A geared servo's backbone lies between covers at z 13 and 26.3, on a 45.2 × 24.7 mm outline from x -10.1 (x from the output axis, z from the floor). It carries a 13 × 3.5 bearing on that axis with its top at z 19.2, under up to 360 N; gear pins of Ø1.5 × 9.8 at (19.51, -4.88) and (18.93, 3.20) and of Ø2 × 15.8 at (11, 0), the last under up to 590 N, all with tops at z 31.2; and a Ø17 motor at (25.4, 0), whose face at z 21.3 has a Ø5 boss and two M1.6 threads on an 11 mm circle, at 120° and 300°. A Ø17.7 output gear starts at z 19.5 and a Ø13 wheel on the first pin at z 23.1, a board is screwed on below z 10 at (9, ±8.6), and four M1.6 screws pass through at (-7.1, ±9.3) and (32.8, ±9.9), where Ø3 spigots rise to z 15; the upper cover's lip reaches down inside the walls to z 24.6; 3,000 are needed a year.

Every gear centre depends on this piece, so the seats for bearing, pins and motor boss are milled in one set-up and held within Ø0.025 mm. 6061 takes the press fits and leads the motor's heat away.

The gear floor lies at z 22.9, with a deeper well to z 19.2 for the output gear. Between that floor and the motor's face there is only 1.6 mm for the two short pins. Pedestals of Ø2.8 up to z 24.1 let them stand 2.7 mm deep. All pin seats are 0.02 mm under size.

The bearing is pressed in from above onto a shoulder open to Ø10.8, which touches its outer ring only. The motor enters a Ø17.2 pocket from below, with a 1 mm wall round it. Beside the first wheel the side wall is hollowed to leave 0.2 mm. Underneath, pockets take out weight but leave a rib under the bearing and the long pin. A lip reaches down to z 10 and locates the lower cover.

The part in FreeCAD (millimetres):

```python
"""Middle case."""

import math
import FreeCAD as App
import Part
from FreeCAD import Vector

FRONT_X, REAR_X, WIDTH = -10.1, 35.1, 24.7
CORNER_CUT, CORNER_R = 2.7, 2
LOWER_SEAM_Z = 13
UPPER_SEAM_Z = 26.3
LEAD = 0.3  # lead-in of seats and lips


class Thread:
    def __init__(self, d, pitch, depth, drilled):
        self.d = d
        self.pitch = pitch
        self.depth = depth
        self.drilled = drilled

    @property
    def core(self):
        return round(self.d - self.pitch, 2)


SCREW_D, SCREW_PITCH, SCREW_HOLE_D = 1.6, 0.35, 1.8
FRONT_SCREW, REAR_SCREW = (-7.1, 9.3), (32.8, 9.9)
SPIGOT_D, SPIGOT_Z, SPIGOT_PLAY = 3, 15, 0.2  # the bottom cover's threads reach up into the middle case
BOARD_THREAD = Thread(SCREW_D, SCREW_PITCH, 3.7, 4.4)
WALL, ROOM_R = 1, 3.5
ROOM_FRONT_CUT, ROOM_REAR_CUT = 6.5, 5.6  # corners that are left for the screws
LIP, LIP_PLAY = 0.8, 0.04
LOWER_LIP_Z = 10
POCKET_R = 1.7
PIN_RIB_WIDTH = 4.4
GEAR_FLOOR_Z, WELL_FLOOR_Z = 22.9, 19.2  # middle case from above
PEDESTAL_D, PEDESTAL_Z = 2.8, 24.1  # the first two pins stand in these, and their gears on them
WHEEL_GAP = 0.2  # between the first wheel and the side wall
CRADLE_Z, BOSS_Z, CELLAR_Z = 14, 15, 18.2  # middle case from below: the motor's cradle, the bosses, the floor
LIP_GAP = 12  # the lower lip is open behind the motor
POST_D = 3.8


class Gear:
    def __init__(self, module, teeth, shift):
        self.module = module
        self.teeth = teeth
        self.shift = shift

    @property
    def pitch_d(self):
        return self.module * self.teeth

    @property
    def tip_d(self):
        return self.pitch_d + 2 * self.module * (1 + self.shift)


class Pin:
    def __init__(self, d, length, drilled):
        self.d = d
        self.length = length
        self.drilled = drilled  # its seats and its gear, before they are sized


def gear_pair(module, pinion_teeth, wheel_teeth):
    return Gear(module, pinion_teeth, SHIFT), Gear(module, wheel_teeth, -SHIFT)


SHIFT = 0.4
MOTOR_PINION, FIRST_WHEEL = gear_pair(0.3, 9, 42)
FIRST_PINION, SECOND_WHEEL = gear_pair(0.3, 10, 44)
SECOND_PINION, THIRD_WHEEL = gear_pair(0.3, 10, 47)
THIRD_PINION, OUTPUT_GEAR = gear_pair(0.4, 12, 43)
MOTOR_X, ZIGZAG = 25.4, 22  # the second pin stands so many degrees off the centre line
SMALL_PIN, LARGE_PIN = Pin(1.5, 9.8, 1.35), Pin(2, 15.8, 1.8)
PIN_TOP_Z = 31.2
PIN_END_GAP = 0.1
PIN_PRESS = 0.02
RUN_OUT = 0.5
BEARING_D = 13
BEARING_WIDTH = 3.5
BEARING_SEAT_D = 12.995
RELIEF_D = 10.8
MOTOR_D = 17
MOTOR_FACE_Z = 21.3
MOTOR_PLAY = 0.2
MOTOR_BOSS_D = 5
MOTOR_SCREW_CIRCLE, MOTOR_SCREW_ANGLE = 11, 120
BOARD_SCREW = (9, 8.6)
THIRD_SEAT_Z = PIN_TOP_Z - LARGE_PIN.length - PIN_END_GAP


def both_sides(*points):
    return [(x, side * y) for x, y in points for side in (1, -1)]


def polar(centre, radius, degrees):
    return centre[0] + radius * math.cos(math.radians(degrees)), centre[1] + radius * math.sin(math.radians(degrees))


def bearing_of(start, end):
    return math.degrees(math.atan2(end[1] - start[1], end[0] - start[0]))


def centres(pinion, wheel):
    return (pinion.pitch_d + wheel.pitch_d) / 2


def apex(left, left_side, right, right_side):
    """The third corner of a triangle, to the right of the line from left to right."""
    base = math.dist(left, right)
    angle = math.degrees(math.acos((left_side**2 + base**2 - right_side**2) / (2 * left_side * base)))
    return polar(left, left_side, bearing_of(left, right) - angle)


OUTPUT_AT, MOTOR_AT = (0, 0), (MOTOR_X, 0)
THIRD_AT = (centres(THIRD_PINION, OUTPUT_GEAR), 0)
SECOND_AT = polar(THIRD_AT, centres(SECOND_PINION, THIRD_WHEEL), ZIGZAG)
FIRST_AT = apex(SECOND_AT, centres(FIRST_PINION, SECOND_WHEEL), MOTOR_AT, centres(MOTOR_PINION, FIRST_WHEEL))
PEDESTALS = [FIRST_AT, SECOND_AT]
CASE_SCREWS = both_sides(FRONT_SCREW, REAR_SCREW)
MOTOR_SCREWS = [polar(MOTOR_AT, MOTOR_SCREW_CIRCLE / 2, MOTOR_SCREW_ANGLE + turn) for turn in (0, 180)]


def mirrored(*points):
    """The corners of an outline that is symmetric about x, from those of its +y half, front to rear."""
    return [(x, -y) for x, y in points] + list(reversed(points))


def rounded_polygon(points, radius):
    """A polygon with all its corners rounded."""
    corners = [Vector(x, y, 0) for x, y in points]
    arcs = []
    for i, corner in enumerate(corners):
        back = (corners[i - 1] - corner).normalize()
        ahead = (corners[(i + 1) % len(corners)] - corner).normalize()
        half = back.getAngle(ahead) / 2
        reach = radius / math.tan(half)
        middle = corner + (back + ahead).normalize() * (radius / math.sin(half) - radius)
        arcs.append((corner + back * reach, middle, corner + ahead * reach))
    edges = []
    for i, arc in enumerate(arcs):
        edges.append(Part.LineSegment(arcs[i - 1][2], arc[0]).toShape())
        edges.append(Part.Arc(*arc).toShape())
    return Part.Face(Part.Wire(edges))


def case_outline():
    side = WIDTH / 2
    return rounded_polygon(mirrored((FRONT_X, side - CORNER_CUT), (FRONT_X + CORNER_CUT, side), (REAR_X, side)), CORNER_R)


def room_outline(inset=0.0):
    """The eight-sided room inside the walls; the lips and the board follow it."""
    front, rear, side = FRONT_X + WALL, REAR_X - WALL, WIDTH / 2 - WALL
    outline = rounded_polygon(
        mirrored((front, side - ROOM_FRONT_CUT), (front + ROOM_FRONT_CUT, side), (rear - ROOM_REAR_CUT, side), (rear, side - ROOM_REAR_CUT)),
        ROOM_R,
    )
    return outline.makeOffset2D(-inset) if inset else outline


def band(span, width=WIDTH):
    """A rectangle on the centre line, between two values of x."""
    corners = [(span[0], -width / 2), (span[1], -width / 2), (span[1], width / 2), (span[0], width / 2)]
    return Part.Face(Part.makePolygon([Vector(x, y, 0) for x, y in corners + corners[:1]]))


def pocket(room, *standing):
    """A room less the posts and bosses that stand in it, with the round corners that an end mill leaves; scraps of room stay full."""
    fields = [face for face in room.cut(list(standing)).Faces if face.Area > (4 * POCKET_R) ** 2]
    return Part.makeCompound([Part.Face(field.OuterWire).makeOffset2D(-POCKET_R).makeOffset2D(POCKET_R) for field in fields])


def rib(width, start, end):
    """A round-ended rib from one point to another."""
    start, end = Vector(start[0], start[1], 0), Vector(end[0], end[1], 0)
    along = (end - start).normalize() * (width / 2)
    across = Vector(-along.y, along.x, 0)
    edges = [
        Part.LineSegment(start - across, end - across),
        Part.Arc(end - across, end + along, end + across),
        Part.LineSegment(end + across, start + across),
        Part.Arc(start + across, start - along, start - across),
    ]
    return Part.Face(Part.Wire([edge.toShape() for edge in edges]))


def posts(places):
    """Posts that stand against the side walls."""
    return [rib(POST_D, (x, y), (x, y + math.copysign(POST_D, y))) for x, y in places]


def disc(at, diameter):
    return Part.Face(Part.Wire(Part.makeCircle(diameter / 2, Vector(at[0], at[1], 0))))


def bearing_boss():
    """The boss round an output bearing."""
    return disc(OUTPUT_AT, BEARING_D + 2 * WALL)


def well_outline():
    """Room for the output gear and the third pinion."""
    return pocket(room_outline(), motor_cradle())


def board_room_outline(*standing):
    """Room over the board, inside the lower lip and round the posts for the board's screws."""
    return pocket(room_outline(LIP_PLAY + LIP), *posts(both_sides(BOARD_SCREW)), *standing)


def motor_cradle():
    return disc(MOTOR_AT, MOTOR_D + MOTOR_PLAY + 2 * WALL)


def cellar_outline():
    """Pockets under the well's floor, to both sides of the rib that carries the bearing and the third pin."""
    return board_room_outline(motor_cradle(), bearing_boss(), band((FRONT_X, BEARING_D / 2)), rib(PIN_RIB_WIDTH, OUTPUT_AT, MOTOR_AT))


def prism(outline, bottom_z, top_z):
    return outline.translated(Vector(0, 0, bottom_z)).extrude(Vector(0, 0, top_z - bottom_z))


def cylinder(at, diameter, bottom_z, top_z):
    return Part.makeCylinder(diameter / 2, top_z - bottom_z, Vector(at[0], at[1], bottom_z))


def drilled(diameter, depth):
    """A blind hole from z = 0 upward, with the drill's point."""
    point = Part.makeCone(diameter / 2, 0, diameter / 2 * math.tan(math.radians(20)), Vector(0, 0, depth))
    return Part.makeCylinder(diameter / 2, depth).fuse(point)


def tapped(thread):
    """A blind tapped hole from z = 0 upward."""
    return drilled(thread.core, thread.drilled).fuse(Part.makeCylinder(thread.d / 2, thread.depth))


def countersink(mouth_d, hole_d):
    """The 90 degree lead-in of a hole, from z = 0 downward."""
    height = mouth_d / 2 - hole_d / 4
    return Part.makeCone(hole_d / 4, mouth_d / 2, height, Vector(0, 0, -height))


def pin_seat(pin, diameter, depth):
    """From z = 0 downward: sized to a depth, and drilled on beyond it."""
    seat = Part.makeCylinder(diameter / 2, depth, Vector(0, 0, -depth))
    run_out = Part.makeCylinder(pin.drilled / 2, depth + RUN_OUT, Vector(0, 0, -depth - RUN_OUT))
    return seat.fuse(run_out).fuse(countersink(diameter + 2 * LEAD, diameter))


case = prism(room_outline(LIP_PLAY), LOWER_LIP_Z, LOWER_SEAM_Z)
case = case.makeChamfer(LEAD, [e for e in case.Edges if e.CenterOfMass.z < LOWER_LIP_Z + 0.01])
case = case.cut(prism(band((MOTOR_X, REAR_X), LIP_GAP), LOWER_LIP_Z, LOWER_SEAM_Z))
case = case.fuse(prism(case_outline(), LOWER_SEAM_Z, UPPER_SEAM_Z)).removeSplitter()

# gear floor
case = case.cut(prism(room_outline(), GEAR_FLOOR_Z, UPPER_SEAM_Z))
top = max(case.Faces, key=lambda face: face.CenterOfMass.z)
rim = [wire for wire in top.Wires if not wire.isSame(top.OuterWire)][0]
case = case.makeChamfer(LEAD, rim.Edges)
# the side wall is eased for the first wheel
case = case.cut(cylinder(FIRST_AT, FIRST_WHEEL.tip_d + 2 * WHEEL_GAP, GEAR_FLOOR_Z, UPPER_SEAM_Z))
case = case.cut(prism(well_outline(), WELL_FLOOR_Z, GEAR_FLOOR_Z)).removeSplitter()
for at in PEDESTALS:
    case = case.fuse(cylinder(at, PEDESTAL_D, GEAR_FLOOR_Z, PEDESTAL_Z))
case = case.removeSplitter()

# room over the board
for outline, bottom_z, top_z in (
    (board_room_outline(), LOWER_LIP_Z, CRADLE_Z),
    (board_room_outline(motor_cradle()), CRADLE_Z, BOSS_Z),
    (cellar_outline(), BOSS_Z, CELLAR_Z),
):
    case = case.cut(prism(outline, bottom_z, top_z)).removeSplitter()

# seat of the lower bearing
case = case.cut(cylinder(OUTPUT_AT, RELIEF_D, LOWER_LIP_Z, WELL_FLOOR_Z))
case = case.cut(cylinder(OUTPUT_AT, BEARING_SEAT_D, WELL_FLOOR_Z - BEARING_WIDTH, WELL_FLOOR_Z))
case = case.cut(Part.makeCone(BEARING_SEAT_D / 2, BEARING_SEAT_D / 2 + LEAD, LEAD, Vector(0, 0, WELL_FLOOR_Z - LEAD)))

# motor pocket, with the hole that centres the motor's boss
case = case.cut(cylinder(MOTOR_AT, MOTOR_D + MOTOR_PLAY, LOWER_LIP_Z, MOTOR_FACE_Z))
case = case.cut(cylinder(MOTOR_AT, MOTOR_BOSS_D, MOTOR_FACE_Z, GEAR_FLOOR_Z))
case = case.cut(Part.makeCone(MOTOR_BOSS_D / 2 + LEAD, MOTOR_BOSS_D / 2, LEAD, Vector(MOTOR_X, 0, MOTOR_FACE_Z)))
for at in MOTOR_SCREWS:
    case = case.cut(cylinder(at, SCREW_HOLE_D, MOTOR_FACE_Z, GEAR_FLOOR_Z))

# seats of the gear pins
for x, y in PEDESTALS:
    seat = pin_seat(SMALL_PIN, SMALL_PIN.d - PIN_PRESS, PEDESTAL_Z - MOTOR_FACE_Z)
    case = case.cut(seat.translated(Vector(x, y, PEDESTAL_Z)))
seat = pin_seat(LARGE_PIN, LARGE_PIN.d - PIN_PRESS, WELL_FLOOR_Z - THIRD_SEAT_Z)
case = case.cut(seat.translated(Vector(THIRD_AT[0], THIRD_AT[1], WELL_FLOOR_Z)))

# screws
for at in CASE_SCREWS:
    case = case.cut(cylinder(at, SCREW_HOLE_D, LOWER_SEAM_Z, UPPER_SEAM_Z))
    case = case.cut(cylinder(at, SPIGOT_D + SPIGOT_PLAY, LOWER_SEAM_Z, SPIGOT_Z + SPIGOT_PLAY))
for x, y in both_sides(BOARD_SCREW):
    case = case.cut(tapped(BOARD_THREAD).translated(Vector(x, y, LOWER_LIP_Z)))

result = case.removeSplitter()
Part.show(result)
```
